- Carries a rear motor of a four-rotor drone out from its folding hinge.
- Datum: the tube's inner end, on the arm's axis; "bottom" is the side facing the ground.
- Hinge piece: Ø19.7 mm spigot, bonded inside from 0 to 29.5 mm.
- An M3 set screw in that spigot fixes the rotation. On right and left arms it lies 22° off the bottom, to opposite sides, one 5 mm and the other 12 mm from the datum.
- Motor pod: Ø22.1 mm lands, bonded outside over the last 21 mm, up to a stop at 176 mm. A 3 mm pin enters from the bottom at 159 mm.
- Motor leads run inside.
- Load: 45 N upward, 200 mm from the datum. Wet.
- 200 a year, half for each side.

A 22 x 1 mm tube fits both neighbours, with 0.15 mm a side for glue on the hinge spigot, and leaves a 20 mm bore for the leads. The load gives 45 N x 200 mm = 9 N m at the inner end. Over a section modulus of 331 mm³ that is 27 MPa, or about 80 MPa beside a small hole. 7075-T6 takes this with ease, so stiffness and dents matter more than strength, and 1 mm is enough.

Stock tube is sawn to 176 mm. The one real choice is the holes. Right and left arms need their set screw on opposite sides, so I drill both positions in every tube, staggered along its length, plus the pin hole at the bottom. One part then serves either side and one drill jig makes it. The unused hole lies over the bonded spigot. Bare 7075 pits in the wet, so the drilled tube is anodised all over. Paint then covers the outside from the datum to 155 mm, where the pod begins, and stays out of the bore, where the hinge spigot is bonded.

The part in FreeCAD (millimetres):

```python
"""Rear arm tube."""

import math
import FreeCAD as App
import Part
from FreeCAD import Vector

Z = Vector(0, 0, 1)


def sin(degrees):
    return math.sin(math.radians(degrees))


def cos(degrees):
    return math.cos(math.radians(degrees))


ARM_D = 22
TUBE_WALL = 1
LENGTH, ROLL = 256, 22
CLOCK_Z = (61, 68)
CLOCK_PIN = 41
TUBE_START = 56
TUBE_END = 24


def tube(d, wall, length):
    outside = Part.makeCylinder(d / 2, length)
    return outside.cut(Part.makeCylinder(d / 2 - wall, length))


def arm_tube_holes():
    """Where the clocking holes break the tube's skin, and their diameters."""
    # Left and right arms lean opposite ways, so each side has a hole of its own in knuckle and tube.
    screws = [(-ROLL, CLOCK_Z[0] - TUBE_START, 3.1), (ROLL, CLOCK_Z[1] - TUBE_START, 3.1)]
    return [*screws, (0, LENGTH - TUBE_START - CLOCK_PIN, 3)]


piece = tube(ARM_D, TUBE_WALL, LENGTH - TUBE_START - TUBE_END)
for angle, z, d in arm_tube_holes():
    out = Vector(cos(angle), sin(angle), 0)
    piece = piece.cut(Part.makeCylinder(d / 2, 4, out * (ARM_D / 2 - 3) + Z * z, out))

result = piece
Part.show(result)
```
